Job: hang a drone's battery rail under its hub plate. Yearly need is 6,000.

Datum is the level of the plate's underside, at the point straight above the rail where the hanger stands; x runs along the rail, y across it. The plate is 1.6 mm thick and ends 5 mm short of that point, so the hanger reaches out past its edge. The rail's axis is 11.5 mm below. It sits in a rubber grommet that buttons into a 12 mm hole in a wall 3 mm thick.

The plate offers two M2.5 screws, shared with the arm above, at (-0.3, 19.4) and (-12.3, -1.4), and two 2.7 mm locating holes at (-3.8, 13.3) and (-8.8, 4.7). The screws must stay tight for years.

The battery loads one hanger with about 4 N in a hard landing. Guy cords are tied to the rail too, so design for 30 N in any direction.

A 30 N pull along the rail bends the upright wall. At the foot's underside the lever is 8.5 mm and the wall about 18 x 3 mm: 255 N mm / 27 mm³ = 9 MPa, easy for PA6-GF30. A pull straight down bends the foot nearly as hard, since the rail lies 10 mm outside the line through the screws. Less the two screw holes, the foot is 25 x 3 mm there: 300 N mm / 37.5 mm³ = 8 MPa. The worst pull slants at 45°, down and in toward the line of the screws. The rail's axis also lies 10 mm below the middle of the foot's thickness, so the lever is 14.1 mm: 424 N mm / 37.5 mm³ = 11 MPa, still easy.

So the shape is a flat foot, 3 mm thick, with one wall hanging from it that ends in an 18 mm round eye. That leaves 3 mm of nylon round the grommet's hole. The wall thins from 3.1 mm at the plate to about 2.8 mm at the eye, which is the draft for moulding it downward; the eye's hole crosses that pull and needs a side core.

Nylon creeps under a screw head. The screw holes are therefore 4 mm, for brass bushes that carry the clamping force. Two coned pegs, 1.4 mm high, enter the locating holes and fix the eye's direction before the screws go in.

CAD program (CadQuery, mm):

```python
"""Left hanger."""

import math
import cadquery as cq

AZIMUTH = {1: 90, 2: 270, 3: 210, 4: 30, 5: 150, 6: 330}
DRAFT = 0.75
HUB_Z = 240
ROOT_INNER, ROOT_OUTER, ROOT_SIDE = 70, 92, 12
ROOT_SCREWS = [(r, side * ROOT_SIDE) for r in (ROOT_INNER, ROOT_OUTER) for side in (-1, 1)]
PEG_D = 2.6
PEG_TIP = 1.8
PEG_H = 1.4
FLANGE_PEGS = [(ROOT_OUTER, -5), (ROOT_OUTER, 5)]
LIMITER_HOLE = 4
FLANGE_T = 3
FLANGE_RIM = 4.5
RAIL_Y = 55
RAIL_Z = 228.5
HANGER_X = 86
HANGER_T = 3
HANGER_W = 18
GROMMET_HOLE = 12


def polar(radius, angle):
    return radius * math.cos(math.radians(angle)), radius * math.sin(math.radians(angle))


def taut(plane, circles):
    """The outline of a band drawn taut round circles (x, y, radius), which are listed anticlockwise."""
    pairs = list(zip(circles, circles[1:] + circles[:1]))
    normals = [
        math.degrees(math.atan2(yb - ya, xb - xa) - math.acos((ra - rb) / math.hypot(xb - xa, yb - ya)))
        for (xa, ya, ra), (xb, yb, rb) in pairs
    ]
    outline = cq.Workplane(plane)
    for k, (x, y, r) in enumerate(circles):
        arc = (normals[k] - normals[k - 1]) % 360
        offsets = [polar(r, normals[k - 1] + arc * f) for f in (0, 0.5, 1)]
        start, middle, end = [(x + dx, y + dy) for dx, dy in offsets]
        outline = outline.lineTo(*start) if k else outline.moveTo(*start)
        if r:
            outline = outline.threePointArc(middle, end)
    return outline.close()


def peg():
    """Coned, so that it finds its hole and leaves its mould easily."""
    return cq.Solid.makeCone(PEG_D / 2, PEG_TIP / 2, PEG_H)


def on_hanger(r, y):
    """A place on the arm's root, seen from the hanger."""
    (along_x, along_y), (side_x, side_y) = polar(r, AZIMUTH[4]), polar(y, AZIMUTH[4] + 90)
    return along_x + side_x - HANGER_X, along_y + side_y - RAIL_Y


HANGER_SCREWS, HANGER_PEGS = [[on_hanger(r, y) for r, y in places] for places in (ROOT_SCREWS[2:], FLANGE_PEGS)]


def make_right_hanger():
    """A foot that shares an arm's outer screws, and an eye for the rail's grommet."""
    drop = HUB_Z - RAIL_Z
    eye = (
        taut("YZ", [(0, -drop, HANGER_W / 2), (HANGER_W / 2 + 0.2, 0, 0), (-HANGER_W / 2 - 0.2, 0, 0)])
        .moveTo(0, -drop)
        .circle(GROMMET_HOLE / 2)
        .extrude(HANGER_T, both=True)
    )
    draft = cq.Workplane("XY").rect(HANGER_T + 0.1, 2 * HANGER_W).extrude(-drop - HANGER_W, taper=DRAFT)
    foot = (
        taut("XY", [(*HANGER_SCREWS[0], FLANGE_RIM), (0, HANGER_W / 2 - 1, 3), (*HANGER_SCREWS[1], FLANGE_RIM)])
        .extrude(-FLANGE_T, taper=2)
        .pushPoints(HANGER_SCREWS)
        .hole(LIMITER_HOLE)
    )
    pegs = cq.Workplane("XY").pushPoints(HANGER_PEGS).eachpoint(lambda place: peg().moved(place))
    return foot.union(eye.intersect(draft)).union(pegs)


result = make_right_hanger().mirror("XZ")
```
